A servo motor's stator core is a 220 mm stack of this sheet. It guides the field of ten magnet poles, carries twelve coils, one on each tooth, and passes their torque to the frame. Datum: the motor's axis, with a tooth at 0°.

- Rotor: 110.4 mm across, with 0.8 mm of air round it; about 0.95 T in the gap, at 167 Hz.
- Frame: aluminium, bore 178 H7, up to 115 °C and hotter in overload; keyway 5 x 0.8 mm at 285°. Peak torque 280 N m.
- Coils: 16 turns of 2.3 mm wire at 2.65 mm pitch, in layers of 8, 6 and 2, over a 0.25 mm liner. A 4.5 mm winding needle must reach the slot's floor between finished coils.
- End insulators: pegs up to 3.8 mm at radius 83.5, 0 and 180°.
- A pair of leads runs lengthwise at 90°, same radius, in 4 mm.
- The rotor's sheets should come from the same strip.
- 3.1 million sheets a year.

Three million sheets a year pay for a progressive die, and the 112 mm bore drops a slug large enough for the rotor's sheet. At 167 Hz the iron loss matters, so the steel is M270-35A, 0.35 mm thick, with a bonding varnish.

Teeth are parallel and 16 mm wide: 0.95 T over a 29.3 mm pitch, averaged by 0.74, gives about 1.3 T in them. The ring behind carries about half a tooth's flux and is 8.5 mm deep at the slot's middle. The slot's mouth is 5.6 mm wide, so the needle passes with room for scatter.

The rim measures 178.3 mm, -0.055/+0.07, and is shrunk into the frame. Hot aluminium loosens that grip, so a nose, 4.8 x 0.6 mm with 0.2 mm radii, runs in the keyway. It takes the peak torque alone at 62 MPa. Four 4 mm holes lie on tooth centre lines: two take the pegs and one the leads.

CAD program (CadQuery, mm):

```python
"""Stator lamination."""

import math
import cadquery as cq

SHEET = 0.35
STATOR_D = 178
STATOR_BORE = 112
STATOR_GRIP = 0.3
KEY_ANGLE, KEY_W, KEY_H, KEY_R = 285, 4.8, 0.6, 0.2  # a nose on every sheet: it takes the torque when an overheated frame eases its grip
SLOTS, TOOTH_W, SLOT_FLOOR, TIP_EDGE, TIP_SLOPE = 12, 16, 80.6, 58, 18
SLOT_MOUTH = 5.6  # this width stays free between the finished coils, down to the floor: the lane of a 4.5 winding needle
CHANNEL_D, CHANNEL_R = 4, 83.5  # four lengthwise channels; the top one takes the brake's leads
FILM_T = 0.25
FILM_R = 0.75
LINER_PLAY = 0.02


def mirrored(side):
    return [(x, -y) for x, y in side] + side[::-1]


def under_tip(y):
    """A point on the underside of a tooth's tip, in a slot that lies along +x."""
    return TIP_EDGE + (y - SLOT_MOUTH / 2) * math.tan(math.radians(TIP_SLOPE)), y


def slot_corners():
    """Half a slot that lies along +x: the edge of the tooth's tip, the root of the tip, and the corner of the floor."""
    half = math.pi / SLOTS
    flank = lambda x: x * math.tan(half) - TOOTH_W / 2 / math.cos(half)
    root = flank(under_tip(0)[0]) / (1 - math.tan(half) * math.tan(math.radians(TIP_SLOPE)))
    return [under_tip(SLOT_MOUTH / 2), under_tip(root), (SLOT_FLOOR, flank(SLOT_FLOOR))]


# one slot along +x, rounded at the roots of the tips and at the floor
slot = (
    cq.Workplane("XY")
    .polyline(mirrored([(STATOR_BORE / 2 - 2, SLOT_MOUTH / 2), *slot_corners()]))
    .close()
    .extrude(SHEET)
    .edges("|Z")
    .filter(lambda e: abs(e.Center().y) > SLOT_MOUTH)
    .fillet(FILM_R + FILM_T + LINER_PLAY)
)

# the ring with its nose on +x, then turned to the nose's angle
rim = (STATOR_D + STATOR_GRIP) / 2
key = cq.Workplane("XY").center(rim, 0).rect(2 * KEY_H, KEY_W).extrude(SHEET)
sheet = (
    cq.Workplane("XY")
    .circle(rim)
    .circle(STATOR_BORE / 2)
    .extrude(SHEET)
    .union(key)
    .edges("|Z")
    .filter(lambda e: e.Center().x > rim - KEY_H)
    .fillet(KEY_R)
    .rotate((0, 0, 0), (0, 0, 1), KEY_ANGLE)
)

for i in range(SLOTS):
    sheet = sheet.cut(slot.rotate((0, 0, 0), (0, 0, 1), (i + 0.5) * 360 / SLOTS))

channels = (
    cq.Workplane("XY")
    .polarArray(CHANNEL_R, 0, 360, 4)
    .circle(CHANNEL_D / 2)
    .extrude(SHEET)
)

result = sheet.cut(channels)
```
